Inside a robot joint a bundle of cables twists up to 165° each way. One end of the twisting length must be held still, and this part does that in two places.

- It is screwed to a flat cast seat with two M4 threads 28 mm apart. From 33 mm out from the screws' line, the casting stands back at least 4 mm from the seat's plane, so ties can pass behind.
- The bundle is wrapped in silicone to 28 mm diameter over a length of 30 mm. It runs parallel to the seat and square to the line of the screws.
- The bundle's centre is 17 mm above the seat, and the wrap's middle is 46 mm from the screws' line.
- It is tied on with cable ties 4.8 mm wide, which must not slide along.
- Pull from the bundle: up to 50 N in any direction.
- No edge may cut a tie or lead when a harness is replaced.
- 800 a year, indoors, dry.

Wrap and seat leave 17 − 14 = 3 mm between them, which is just a sheet's thickness. So the guide is flat: 3.04 mm DC01 steel, laser-cut and zinc plated, with no bend.

A foot 40 mm wide takes the two screws in 4.5 mm holes. From it a finger, 22 mm wide, runs out under the bundle to 63 mm, 2 mm past the wrap's end. Two pairs of notches, 16 mm apart, narrow it to 16 mm. Each is 6.8 mm wide, so a 4.8 mm tie drops in and can't creep. Two ties keep the wrap from pivoting. The notches' corners are rounded by 1 mm in the outline. But the ties bend over the edges between the sheet's faces and its cut sides, and left sharp from the laser these can cut a tie or a lead. So they are rounded by 0.5 mm all round, on both faces, ahead of plating.

With 50 N square to the sheet, the line of the screws sees 50 × 46 = 2,300 N mm. Over (40 − 9) × 3.04²/6 = 48 mm³ that is 48 MPa.

CAD program (build123d, mm):

```python
"""Harness guide. Holds the lower end of a joint's twisting length."""

import math
from build123d import *

LEAD_IN = 0.5  # at the mouth of every seat
SHEET = 3.04
GUIDE_W, GUIDE_GRIP, GUIDE_SCREWS = 40, 46, [(0, 14), (0, -14)]
FINGER_W = 22
FINGER_NECK = 16
WRAP_L = 30
TIE_W = 4.8
TIE_PITCH = 16
EDGE_R = 0.5  # between the sheet's faces and its cut sides, where the ties bend over
UP = (0, 0, 1)
CLEARANCE = {3: 3.4, 4: 4.5, 5: 5.5, 6: 6.6, 8: 9, 12: 14}


def both_sides(half):
    return [*half, *((x, -y, *rest) for x, y, *rest in reversed(half) if y)]


def rounded(rows, inset=0):
    """A face on XY through the corners (x, y) or (x, y, radius); a convex one may be inset."""
    points, bends = [Vector(*row[:2]) for row in rows], []
    for k, row in enumerate(rows):
        a, b = (points[k] - points[k - 1]).normalized(), (points[(k + 1) % len(rows)] - points[k]).normalized()
        half, inward = math.radians(a.get_angle(b)) / 2, (b - a).normalized()
        r = max(row[2] - inset, 1.5 * bool(inset)) if len(row) > 2 else 0
        c = points[k] + inward * (inset / math.cos(half))
        bends.append((c - a * r * math.tan(half), c + inward * r * (1 / math.cos(half) - 1), c + b * r * math.tan(half)))
    edges = []
    for k, (start, middle, end) in enumerate(bends):
        if (start - bends[k - 1][2]).length > 1e-6:
            edges.append(Edge.make_line(bends[k - 1][2], start))
        if (end - start).length > 1e-6:
            edges.append(Edge.make_three_point_arc(start, middle, end))
    face = Face(Wire(edges))
    return face if face.normal_at().Z > 0 else -face


def plan(half, z=0, inset=0, turn=0, size=1):
    """A symmetric outline, lying at height z."""
    return rounded([tuple(v * size for v in row) for row in both_sides(half)], inset).moved(Location((0, 0, z), (0, 0, turn)))


def section(rows, x=0, y=0):
    """A face in the upright plane through (x, y); its corners are (radius, z) or (radius, z, fillet)."""
    return rounded(rows).moved(Location((x, y, 0), (90, 0, 0)))


def disc(d, x=0, y=0):
    return Face(Wire.make_circle(d / 2)).moved(Location((x, y, 0)))


def hole_section(h):
    r, small, deep = h.d / 2, h.drill_d / 2, h.drill_depth
    if h.kind == "sink":
        return [(0, -1), (r + 1, -1), (0, r)]
    mouth = [(0, -0.01), (r + LEAD_IN + 0.01, -0.01), (r, LEAD_IN)] if h.kind == "seat" else [(0, -0.01), (r, -0.01)]
    if h.through or h.kind in ("spot", "pocket", "seat"):
        return [*mouth, (r, h.depth + 0.01 * h.through), (0, h.depth + 0.01 * h.through)]
    step = [(small, h.depth), (small, deep)] if deep > h.depth else []
    return [*mouth, (r, h.depth), *step, (0, deep + small * math.tan(math.radians(20)))]


def drill(*groups):
    """Takes the holes out of the part that is being built."""
    for h in groups:
        cutter = Solid.revolve(section(hole_section(h)), 360, Axis.Z)
        add([cutter.moved(Plane(point, z_dir=h.way).location) for point in h.at], mode=Mode.SUBTRACT)


def pierced(outline, *holes):
    """An outline less round holes, given as (diameter, points)."""
    return outline.cut(*(disc(d, x, y) for d, points in holes for x, y, *_ in points)).face()


def flat_piece(outline, thickness, *holes):
    with BuildPart() as piece:
        extrude(outline, thickness, UP)
        drill(*holes)
    return piece.part


def finger(grip):
    """One edge of a harness clamp's finger, out to its end; a notch keeps each of the two ties in place."""
    w, neck, half = FINGER_W / 2, FINGER_NECK / 2, TIE_W / 2 + 1
    notches = [row for x in (grip - TIE_PITCH / 2, grip + TIE_PITCH / 2) for row in ((x - half, w, 1), (x - half, neck, 1), (x + half, neck, 1), (x + half, w, 1))]
    return [(grip - WRAP_L / 2 - 2, w, 5), *notches, (grip + WRAP_L / 2 + 2, w, 3)]


with BuildPart() as guide:
    add(flat_piece(pierced(plan([(-6, GUIDE_W / 2, 4), (6, GUIDE_W / 2, 5), *finger(GUIDE_GRIP)]), (CLEARANCE[4], GUIDE_SCREWS)), SHEET))
    fillet([edge for face in guide.faces().filter_by(Axis.Z) for edge in face.outer_wire().edges()], EDGE_R)
result = guide.part
```
